Two of these hold a levelled light sensor down on a thin shelf without disturbing its level.

- Datum: the shelf's top face. The shelf is 3 mm thick, with 6.6 mm holes.
- The sensor's base is 6 mm thick and stands 2 mm above the shelf on three levelling screws. Its holes are 10.5 mm, each with a spring seat of Ø14.5 × 3.5 in the top.
- A wave spring (10.6 inside, 13.6 outside, 6.6 free length, 33 N/mm) presses the base down with about 70 N.
- The bolts stand 52 mm from the centre. Levelling may tilt the base by 0.8° either way.
- A 1.6 mm washer and an M6 lock nut, at most 8 mm high, go below the shelf.
- Fitted with ordinary spanners, outdoors. 400 a year.

If the nut clamped the base itself, tightening it would pull on the levelling screws and bend the shelf. A shoulder avoids that: it stands on the shelf, the nut grips only the shelf, and the spring alone holds the sensor.

The shoulder's length sets the force. At 9 mm, the head stands 1 mm above the base and the spring is squeezed to 4.5 mm: (6.6 − 4.5) × 33 = 69 N. That 1 mm also leaves room for levelling, because 0.8° raises the base by 0.84 mm at the head's far corner, 60 mm from the centre.

The shoulder is Ø10, which guides the spring and passes the 10.5 mm hole. Below it are 14 mm of M6, with a relief so that the shoulder seats square. Shelf, washer and nut take at most 12.6 mm, so the thread goes right through the nut's locking ring.

I turn the bolt from 303 stainless and mill the hexagon. At 14 mm across flats and 5 mm high, the head covers the spring and gives a spanner a good hold.

The model, in FreeCAD:

```python
"""Fixing bolt. The shoulder stands on z = 0."""

import math
import FreeCAD as App
import Part
from FreeCAD import Vector

PITCH = {3: 0.5, 4: 0.7, 5: 0.8, 6: 1, 8: 1.25}  # ISO coarse threads
SHELF_Z = 165
PYRANO_Z = 167
DISC_T = 6
BOLT_HEAD = (14, 5)
BOLT_SHOULDER = 10
BOLT_THREAD = (6, 14)
BOLT_LIFT = 1


def corners(points):
    """A line of (diameter, z), with a corner broken where a third number gives the chamfer."""
    line = []
    for k, (d, z, *broken) in enumerate(points):
        for other in (points[k - 1], points[(k + 1) % len(points)]) if broken else ():
            run = math.hypot((other[0] - d) / 2, other[1] - z)
            line.append((d + (other[0] - d) * broken[0] / run, z + (other[1] - z) * broken[0] / run))
        if not broken:
            line.append((d, z))
    return line


def half_section(points):
    line = [Vector(0, d / 2, z) for d, z in corners(points)]
    return Part.Face(Part.makePolygon(line + line[:1]))


def hexagon(flats, z):
    radius = flats / 2 / math.cos(math.radians(30))
    angles = [math.radians(60 * k) for k in range(6)]
    points = [Vector(radius * math.cos(a), radius * math.sin(a), z) for a in angles]
    return Part.Face(Part.makePolygon(points + points[:1]))


BOLT_NECK = PYRANO_Z - SHELF_Z + DISC_T + BOLT_LIFT  # from the shelf to the head
BOLT_RELIEF = (BOLT_THREAD[0] - 1.4 * PITCH[BOLT_THREAD[0]], 2)
BOLT_LINE = [(0, -BOLT_THREAD[1]), (BOLT_THREAD[0], -BOLT_THREAD[1], 0.7), (BOLT_THREAD[0], -BOLT_RELIEF[1]), (BOLT_RELIEF[0], -BOLT_RELIEF[1]), (BOLT_RELIEF[0], 0), (BOLT_SHOULDER, 0), (BOLT_SHOULDER, BOLT_NECK),
             (BOLT_HEAD[0] + 2, BOLT_NECK), (BOLT_HEAD[0] + 2, BOLT_NECK + BOLT_HEAD[1], 0.8), (0, BOLT_NECK + BOLT_HEAD[1])]

bolt = half_section(BOLT_LINE).revolve(Vector(0, 0, 0), Vector(0, 0, 1), 360)
bolt = bolt.common(hexagon(BOLT_HEAD[0], -2 * BOLT_NECK).extrude(Vector(0, 0, 4 * BOLT_NECK)))

result = bolt
Part.show(result)
```
